When a gripper is lowered onto a drum, this part stops it at the right height on the rim. One per machine, 60 a year.

Datum: the gripper's tilt pin and its middle plane, x towards the drum. The part is held against the inside of a 6 mm jaw plate, whose inner face is 30 from the middle plane. Four M5 × 16 button-head screws come through that plate at (x, z) = (-122, -178), (-100, -192), (-122, -208) and (-100, -222). A plastic pad, 54 long, 12 wide and 16 thick, goes underneath with its top at z = -238, centred at x = -15, on two M4 screws 32 apart.

A moving hook fills 10 mm each side of the middle plane. Its slide's screw heads sweep above, down to z = -186, as far back as x = -14. If the air is let out, the arm's weight rests here: 1.35 kN upwards.

The worst case is the whole arm sitting on a rim: 1.35 kN at the pad, about 96 mm in front of the screws. The most loaded M5 then sees some 2.2 kN in shear, which it can take.

A 12 mm plate matches the pad's width, gives the M5 screws 10 mm of thread and still passes the hook with 8 mm to spare. At the screws the arm is up to 72 high. Its top edge then falls away to 12 mm at the tip, which keeps it below the slide's screw heads. The most stressed place is 65 mm behind the pad's middle, where it is 41 mm high: 1,350 × 65 / 3,360 = 26 MPa, so S235 is enough.

The bottom edge is straight at z = -238 and has two blind M4 threads for the pad. The outline is laser-cut, then drilled and tapped. Screwed on, the arm can be changed if it gets bent.

The part in build123d (millimetres):

```python
"""Rest arm, drawn lying flat: x is the brief's x, y is the brief's z, and z runs through the thickness, from the hook's side to the jaw plate."""

from build123d import *

REST_HOLES = [(-122, -178), (-100, -192), (-122, -208), (-100, -222)]
REST_OUTLINE, REST_T = [(-135, -166), (-110, -166), (-80, -197), (12, -226), (12, -238), (-135, -238)], 12
REST_PAD_AT = -15
METRIC = {4: (0.7, 7, 3, 7, 3.2), 5: (0.8, 8.5, 4, 8, 4.7), 6: (1, 10, 5, 10, 5.2), 8: (1.25, 13, 6, 13, 6.8), 10: (1.5, 16, 8, 16, 8.4), 12: (1.75, 18, 10, 18, 10.8), 16: (2, 24, 14, 24, 14.8), 20: (2.5, 30, 17, 30, 18)}


def face(origin, normal, across=None):
    """A place on a face: z points out of it."""
    return Location(Plane(origin, x_dir=across, z_dir=normal))


def blind_thread(d, depth, pitch=None):
    """A tapped hole, drilled three pitches deeper."""
    pitch = pitch or METRIC[d][0]
    Hole(d / 2, depth)
    Hole(round(d - pitch, 1) / 2, depth + 3 * pitch)


REST_LOW = REST_OUTLINE[-1][1]
REST_SCREWS = (-16, 16)

with BuildPart() as arm:
    with BuildSketch():
        Polygon(*REST_OUTLINE, align=None)
    extrude(amount=REST_T)
    with Locations(*REST_HOLES):
        Hole(5 / 2)
    with Locations(*[face((REST_PAD_AT + x, REST_LOW, REST_T / 2), (0, -1, 0)) for x in REST_SCREWS]):
        blind_thread(4, 8)

result = arm.part
```
